Under each rotor of a small toy drone hangs a motor. This part closes the motor's housing from below and acts as the landing leg.

Datum: rotor axis, ground z 0, body toward −x; millimetres.

- Housing: 8.2 across, lower rim z 15.3. A catch on its +x side is 2.2 wide, reaches radius 4.8 and has its top at z 16.9.
- Motor: 6 across, lower end z 8.1; back it up and centre it.
- Two 0.45 leads leave the motor's end and must rise to the arm's hollow web on the −x side. The web is 5 wide, 2.9 inside, open below at z 11.5; close it as far as x −11.1.
- Two locating keys in the web: radius 0.5, at x −7.1, y ±1.45.
- The body's lug lies under the web's inner end: top z 11.4, out to x −10.05.
- A soft foot with a 1.6 stem plugs in at the bottom, shoulder z 2.3. The stem's barb is 2.3 across, underside z 3.9.
- Snaps on by hand, survives 1.5 m falls.
- No side cores in the mould.
- 800,000 a year.

A hand-fitted cap that must survive falls calls for a latch that can stretch, so it is injection moulded in polypropylene. A loop on the outer side springs 0.36 mm over the catch. Its legs are 3.9 mm long and average 0.86 mm thick, but they follow the housing's curve, which makes them 1.3 mm deep in the direction they bend. So the strain is about 1.5 × 1.3 × 0.36 / 3.9² = 4.6%, where this plastic bears 6. A gap in the cap's wall behind the loop frees the legs to bend.

The body is a cup with walls of about 1 mm that tapers to the foot's hole. Three ribs end at z 7.9, 0.2 mm below the motor, so that a long motor can't hold the latch open. Small crush ribs above them centre the can.

A duct on the inner side leads the wires up, and a flat tongue closes the web. Two round notches in the tongue fit the keys. The tongue's end lies 0.1 mm above the lug, which keeps the cap's inner side from dropping. The loop's window and the tongue are formed where the mould's halves meet, so no slide is needed.

The model, in CadQuery:

```python
"""Pod cap."""

import math
import cadquery as cq

WALL = 0.9  # under the duct
LINK_WALL = 1.05  # of web, tongue and duct, which take the knocks
DRAFT = 0.6
SHUT_OFF = 3.5  # draft where steel shuts on steel
PLAY = 0.1
CATCH_PLAY = 0.2  # along a catch, so that it still drops in when both pieces stray
ROOT_R = 0.5
ARM_LENGTH = 15.4
DECK_Z = 11.4
ARM_Z = DECK_Z + PLAY
BARREL_R = 4.2
LEAD_IN = 0.3
WEB_W = 5
POD_R = 4.1
POD_SEAM_Z = 15.3
POD_TOP = 23.1
CONE_Z, TIP_Z, TIP_R, CONE_CURVE = 6.2, 2.3, 1.8, 11
RIB_W, RIB_OUT, RIB_Z, DUCT_W, TONGUE_W = 3.1, 5.1, 6.3, 1.0, 2.7
LOOP_ANGLE, LOOP_R, LOOP_IN_R, LOOP_TOP = 58, 5.2, 4.2, 18.3
LOOP_FOOT_Z, LOOP_ROOT_Z = 12.3, 13.2
CATCH_W = 2.2
CATCH_Z = 16.9
SEAT_RIB_W, SEAT_RIB_IN = 1.1, 2.1
KEY_X, KEY_R = 8.3, 0.5  # keys in the web that locate the cap's tongue
FOOT_HOLE_D = 1.6
CAP_FLOOR_Z = 3.7
MOTOR_D = 6
MOTOR_L = 14
MOTOR_TOP = POD_TOP - 1
MOTOR_Z = MOTOR_TOP - MOTOR_L
SEAT_Z = MOTOR_Z - CATCH_PLAY  # a long motor must not hold the cap open
MOTOR_BORE_R = MOTOR_D / 2 + 0.02
GRIP_RIB_R, GRIP_RIB_IN, GRIP_RIB_L = 0.4, MOTOR_D / 2 - 0.02, 4  # crush ribs that grip the motor's can
LEAN = math.tan(math.radians(DRAFT))
SHUT_LEAN = math.tan(math.radians(SHUT_OFF))
TONGUE_TOP, TONGUE_END = ARM_Z + LINK_WALL, ARM_LENGTH - BARREL_R - PLAY


def polar(radius, angle):
    return radius * math.cos(math.radians(angle)), radius * math.sin(math.radians(angle))


def turned(profile):
    """The solid of an (r, z) outline turned about the Z axis."""
    return cq.Workplane("XZ").polyline(profile).close().revolve(360, (0, 0, 0), (0, 1, 0))


def drafted(width, length, z_wide, z_narrow, at=(0, 0), draft=DRAFT):
    """A block that has its size at z_wide and narrows toward z_narrow."""
    less = abs(z_narrow - z_wide) * math.tan(math.radians(draft))
    return (
        cq.Workplane("XY", origin=(at[0], at[1], z_wide))
        .rect(width, length)
        .workplane(offset=z_narrow - z_wide)
        .rect(width - 2 * less, length - 2 * less)
        .loft(ruled=True)
    )


def sector(angle, grow=0):
    """The corners of a wedge about +X, with both sides moved out by grow."""
    apex, reach = -grow / math.sin(math.radians(angle / 2)), 2 * POD_R
    x, y = polar(reach, angle / 2)
    return [(apex, 0), (apex + x, -y), (apex + x, y)]


def loop_inside():
    """The cone on which the inside of the latch loop lies, rounded where the legs take root."""
    top_r = LOOP_IN_R + (LOOP_TOP - LOOP_ROOT_Z) * SHUT_LEAN
    cone = turned([(0, LOOP_ROOT_Z), (LOOP_IN_R, LOOP_ROOT_Z), (top_r, LOOP_TOP), (0, LOOP_TOP)])
    return cone.faces("<Z").edges().fillet(ROOT_R)


def loop_relief():
    """The gap in the cap's wall behind the loop, which frees its legs so that they can spring."""
    return (
        cq.Workplane("XY", origin=(0, 0, LOOP_ROOT_Z))
        .polyline(sector(LOOP_ANGLE, 2 * PLAY))
        .close()
        .workplane(offset=LOOP_TOP - LOOP_ROOT_Z)
        .polyline(sector(LOOP_ANGLE, 3 * PLAY))
        .close()
        .loft(ruled=True)
        .intersect(loop_inside())
    )


def cap_hollow():
    """The inside of the pod cap with the duct for the leads."""
    mouth_r = MOTOR_BORE_R + (POD_SEAM_Z - CONE_Z) * LEAN
    duct_out = RIB_OUT - LINK_WALL
    duct = (
        cq.Workplane("XZ")
        .polyline([
            (0, CONE_Z),
            (0, POD_SEAM_Z),
            (-duct_out - PLAY, POD_SEAM_Z),
            (-duct_out, RIB_Z + WALL + PLAY),
            (-TIP_R - WALL, CONE_Z),
        ])
        .close()
        .extrude(DUCT_W, both=True)
        .intersect(drafted(4 * RIB_OUT, DUCT_W + 2 * PLAY, POD_SEAM_Z, CONE_Z))
    )
    hollow = turned([
        (0, CAP_FLOOR_Z),
        (TIP_R, CAP_FLOOR_Z),
        (MOTOR_BORE_R, CONE_Z + PLAY),
        (mouth_r, POD_SEAM_Z - LEAD_IN),
        (mouth_r + 2 * PLAY, POD_SEAM_Z),
        (0, POD_SEAM_Z),
    ])
    return hollow.union(duct)


def make_pod_cap():
    """The loop springs 0.36 over the catch on legs 3.9 long: a strain of 4.6%, where PP bears 6."""
    wedge = (
        cq.Workplane("XY", origin=(0, 0, LOOP_FOOT_Z))
        .polyline(sector(LOOP_ANGLE))
        .close()
        .extrude(LOOP_TOP - LOOP_FOOT_Z)
    )
    loop = (
        turned([
            (0, LOOP_FOOT_Z),
            (POD_R - PLAY, LOOP_FOOT_Z),
            (LOOP_R - PLAY / 2, LOOP_ROOT_Z + LEAD_IN),
            (LOOP_R, CATCH_Z),
            (LOOP_R, LOOP_TOP),
            (0, LOOP_TOP),
        ])
        .intersect(wedge)
        .cut(loop_inside())
        .cut(drafted(2 * LOOP_R, CATCH_W + 2 * PLAY, LOOP_FOOT_Z, CATCH_Z + CATCH_PLAY, at=(LOOP_R, 0), draft=0))
    )

    shoulder = (POD_R - (TONGUE_TOP - CONE_Z) * LEAN, CONE_Z)
    cap = (
        cq.Workplane("XZ")
        .moveTo(TIP_R, TIP_Z)
        .radiusArc(shoulder, -CONE_CURVE)
        .lineTo(POD_R, TONGUE_TOP)
        .lineTo(POD_R, POD_SEAM_Z)
        .lineTo(0, POD_SEAM_Z)
        .lineTo(0, TIP_Z)
        .close()
        .revolve(360, (0, 0, 0), (0, 1, 0))
        .cut(loop_relief())
        .union(loop)
    )

    # Rib over the duct, and the tongue that closes the web and ends above the lug
    cap = (
        cap.union(drafted(RIB_OUT, RIB_W, DECK_Z, RIB_Z, at=(-RIB_OUT / 2, 0)))
        .union(drafted(RIB_OUT, TONGUE_W, DECK_Z, ARM_Z, at=(-RIB_OUT / 2, 0), draft=0))
        .union(drafted(TONGUE_END, TONGUE_W, ARM_Z, TONGUE_TOP, at=(-TONGUE_END / 2, 0), draft=0))
    )
    keys = (
        cq.Workplane("XY", origin=(KEY_X - ARM_LENGTH, 0, ARM_Z))
        .rarray(1, WEB_W - 2 * LINK_WALL, 1, 2)
        .circle(KEY_R + PLAY / 2)
        .extrude(LINK_WALL)
    )
    cap = cap.cut(keys).cut(cap_hollow())

    # Three ribs that back the motor up and centre it
    seat_rib = drafted(2, SEAT_RIB_W, CAP_FLOOR_Z, SEAT_Z, at=(SEAT_RIB_IN + 1, 0)).intersect(
        turned([
            (0, CAP_FLOOR_Z),
            (TIP_R + LEAD_IN, CAP_FLOOR_Z),
            (POD_R - 0.6, CONE_Z),
            (POD_R - 0.6, SEAT_Z),
            (0, SEAT_Z),
        ])
    )
    grip_rib = turned([
        (0, 0),
        (GRIP_RIB_R, 0),
        (GRIP_RIB_R, GRIP_RIB_L - 1),
        (GRIP_RIB_R - 2 * PLAY, GRIP_RIB_L),
        (0, GRIP_RIB_L),
    ]).translate((GRIP_RIB_IN + GRIP_RIB_R, 0, SEAT_Z))
    for rib in (seat_rib, grip_rib):
        for angle in (0, 120, 240):
            cap = cap.union(rib.rotate((0, 0, 0), (0, 0, 1), angle))

    foot_hole = cq.Workplane("XY", origin=(0, 0, TIP_Z)).circle(FOOT_HOLE_D / 2).extrude(CAP_FLOOR_Z - TIP_Z)
    return cap.cut(foot_hole)


result = make_pod_cap()
```
